The saddle of our children's mountain bike stands on this tube, which slides in the frame's seat tube. Riders set the height without tools.

Datum: the seat tube's top edge. The seat tube leans back 15 degrees, has a 27.2 mm bore, and is closely sized for 130 mm down. Another tube crosses lower down, so nothing may reach deeper than 250 mm. The saddle's head sits on top of your part, with a solid round spigot 22.9 mm across and 35 mm long. The head's underside must go anywhere from 4 to 136 mm above the datum, with at least 90 mm of your part still in the seat tube.

At full height the rider's 600 N acts straight down, 132 mm behind the point where your part leaves the seat tube. Expect wet and grit. 2,000 a year.

Length comes first. At full height 136 mm stands out, and a 240 mm tube leaves 104 mm in the frame. Fully lowered it reaches 236 mm deep, short of the crossing tube.

The outside is 27.15 mm, so it slides in the 27.2 mm bore and needs little squeeze to grip.

The load gives 600 N × 132 mm = 79 N·m at the seat tube's edge. With a 22 mm bore the section modulus is 1,118 mm³, and the stress 71 MPa. 6061-T6 yields at about 240 MPa, which leaves a margin for a child who drops onto the saddle. It doesn't rust fast in the frame, as steel would.

The top is bored to 23 mm for 37 mm. The 35 mm spigot goes fully in, with 0.05 mm a side for the adhesive that holds it. It is a plain turned part, anodised black against grit and weather.

A lasting line runs around the tube, 104 mm from its foot, marked as the minimum insertion. Without it nothing shows the rider where to stop, and the tube can be clamped with less than 90 mm in the frame, where it may work loose or crack the seat tube. At full height the line is level with the seat tube's edge. If the clamp's rim hides it a few millimetres longer, that does no harm: the tube can rise 14 mm further before only 90 mm is left in the frame. The line is lasered into the anodising, not cut, because the bending is greatest there at full height.

CAD program (CadQuery, mm):

```python
"""Seat post. Z runs up the tube from its foot, which lies 104 mm (full height) to 236 mm (lowered) below the seat tube's top edge."""

import cadquery as cq

SEAT_BORE = 27.2
PLAY = 0.1
POST_L = 240
POST_BORE = 23
SPIGOT_L = 35

# The minimum insertion line, 104 mm from the foot, is lasered into the anodising and has no depth to draw
result = (
    cq.Workplane("XY")
    .circle((SEAT_BORE - PLAY / 2) / 2)
    .circle((POST_BORE - 1) / 2)
    .extrude(POST_L)
    .faces(">Z")
    .workplane()
    .hole(POST_BORE, SPIGOT_L + 2)
)
```
